This cover closes the belt drive of a robot vacuum cleaner's brush roll and carries the outer ends of its shafts. Positions count from the roll axis, depths inward from the cover's outer face. The case mouth, 1.6 mm deep, wraps circles of 8.9 mm radius at the roll, 16.7 at the counter pin (16.5 behind, 33.1 up) and 12.4 at the motor (4 behind, 46 up); its wall is 1.2 mm thick there. A flanged 4 x 7 x 2.5 ball bearing on the roll axis takes 20 N from the belt. The 3 mm counter pin ends at 1.1 mm depth and takes 23 N; the pulley on it ends at 2.55 mm depth, the belt at 2.8. The motor's pinion ends at 7 mm depth and must not creep off its 2.3 mm shaft. Screws of 2.2 mm go in 2 ahead, 26.5 up and 18 behind, 13 up, into bosses of the case that are 4.8 mm across and reach its mouth. 100,000 a year, in dusty surroundings.

Bearing and pin must keep their distance under belt pull, so the cover is PA6 with 30 % glass, a flat moulding 1.6 mm thick.

A lip 1 mm high fits inside the case wall with 0.15 mm of play. It puts a bend in the dust's way through the joint, but is too loose to place the shaft ends: even the screws have only 0.1 mm round them in their 2.4 mm holes. The counter pin, with 0.02 mm round it in its 3.04 mm hole, and the bearing on its shaft place the cover, and the screws then clamp it there.

The bearing is pressed from inside into a 6.95 mm hole up to its flange, so it can't leave outward. The counter pin ends in a blind hole with 0.3 mm of end play. A low boss deepens that hole, so the pin bears on about 1.25 mm: 23 / (3 x 1.25) = 6 MPa. A hollow post, 5.6 mm across with a 3 mm bore, reaches in over the motor shaft and ends 0.3 mm from the pinion. If the pinion's press fit loosens, the post keeps it in mesh.

The model, in FreeCAD:

```python
"""Belt cover. x runs forward, y up and z outward; the roll axis lies at (104, 17.5), the cover's outer face at z = 13.2."""

import math
import FreeCAD as App
import Part
from FreeCAD import Vector

SMALL_CLEAR = 2.4
SMALL_BOSS = 4.8
MODULE = 0.6
PINION_TEETH = 12
PIN_PLAY = 0.3
ROLL_Y = 104
ROLL_Z = 17.5
DRIVE_SEAM = 11.6
DRIVE_WIDTH = 13.2
BELT_SPAN = 36.98
BELT_BEARING = 116.5
COUNTER_TEETH = 48
MOTOR_BEARING = 46
COUNTER_PIN = (3, 13.8)
COUNTER_PIN_Z = -1.7
COVER_BEARING, COVER_FLANGE = (4, 7, 2.5), (8.2, 0.6)  # MF74
DRIVE_SCREWS = [(106, 44), (86, 30.5)]
ROLL_MOTOR = dict(d=27.7, length=37.8, boss=10, shaft=2.3, reach=7, screws=8, depth=3, seat=1.5)  # size 385


def tan(degrees):
    return math.tan(math.radians(degrees))


def polar(radius, degrees, about=(0, 0)):
    return about[0] + radius * math.cos(math.radians(degrees)), about[1] + radius * math.sin(math.radians(degrees))


def bearing(a, b):
    return math.degrees(math.atan2(b[1] - a[1], b[0] - a[0]))


def lobes(circles, z, grow=0):
    """The outline that wraps circles (x, y, radius), taken anticlockwise, at height z and grown all round."""
    normals = [bearing(a, b) - math.degrees(math.acos((a[2] - b[2]) / math.dist(a[:2], b[:2]))) for a, b in zip(circles, circles[1:] + circles[:1])]
    arcs = []
    for k, (x, y, radius) in enumerate(circles):
        wrap = (normals[k] - normals[k - 1]) % 360
        arcs.append([Vector(*polar(radius + grow, normals[k - 1] + share * wrap, (x, y)), z) for share in (0, 0.5, 1)])
    edges = []
    for here, there in zip(arcs, arcs[1:] + arcs[:1]):
        edges.append(Part.Arc(*here).toShape())
        edges.append(Part.LineSegment(here[2], there[0]).toShape())
    return Part.Wire(edges)


def pad(circles, z0, z1, grow=0):
    """An outline at z0, drawn to z1."""
    return Part.Face(lobes(circles, z0, grow)).extrude(Vector(0, 0, z1 - z0))


def post(at, d, z0, z1, draft=0.5):
    """A round boss or pin, d across at z0."""
    base, way, length = Vector(at[0], at[1], z0), Vector(0, 0, math.copysign(1, z1 - z0)), abs(z1 - z0)
    if draft:
        return Part.makeCone(d / 2, d / 2 - length * tan(draft), length, base, way)
    return Part.makeCylinder(d / 2, length, base, way)


def hole(at, d, z0, z1):
    return post(at, d, z0, z1, 0)


COUNTER = polar(BELT_SPAN, BELT_BEARING, (ROLL_Y, ROLL_Z))
ROLL_MOTOR_AT = polar(MODULE * (PINION_TEETH + COUNTER_TEETH) / 2, MOTOR_BEARING, COUNTER)
DRIVE_LOBES = [(ROLL_Y, ROLL_Z, 9), (*ROLL_MOTOR_AT, 12.5), (*COUNTER, 16.8)]
COVER_BEARING_Z = DRIVE_WIDTH - COVER_BEARING[2]

cover = pad(DRIVE_LOBES, DRIVE_SEAM, DRIVE_WIDTH, -0.12)
lip = pad(DRIVE_LOBES, DRIVE_SEAM - 1, DRIVE_SEAM, -1.45).cut(pad(DRIVE_LOBES, 9, 13, -2.5))
for at in DRIVE_SCREWS:
    lip = lip.cut(hole(at, SMALL_BOSS + 1, 9, 13))
counter_pad = hole(COUNTER, 6.4, DRIVE_SEAM - 0.75, DRIVE_SEAM)
bearing_pad = hole((ROLL_Y, ROLL_Z), COVER_FLANGE[0] + 1.4, COVER_BEARING_Z + COVER_FLANGE[1], DRIVE_SEAM)
stop = post(ROLL_MOTOR_AT, 5.6, DRIVE_SEAM, ROLL_MOTOR["reach"] - 0.5).cut(post(ROLL_MOTOR_AT, 3, 5, DRIVE_SEAM))  # keeps the pinion on
cover = cover.multiFuse([lip, counter_pad, bearing_pad, stop]).removeSplitter()

cover = cover.cut(hole((ROLL_Y, ROLL_Z), COVER_BEARING[1] - 0.05, 9, 14))  # the bearing is pressed in up to its flange
cover = cover.cut(hole(COUNTER, COUNTER_PIN[0] + 0.04, 9, COUNTER_PIN_Z + COUNTER_PIN[1] + PIN_PLAY))
for at in DRIVE_SCREWS:
    cover = cover.cut(hole(at, SMALL_CLEAR, 9, 14))

result = cover.removeSplitter()
Part.show(result)
```
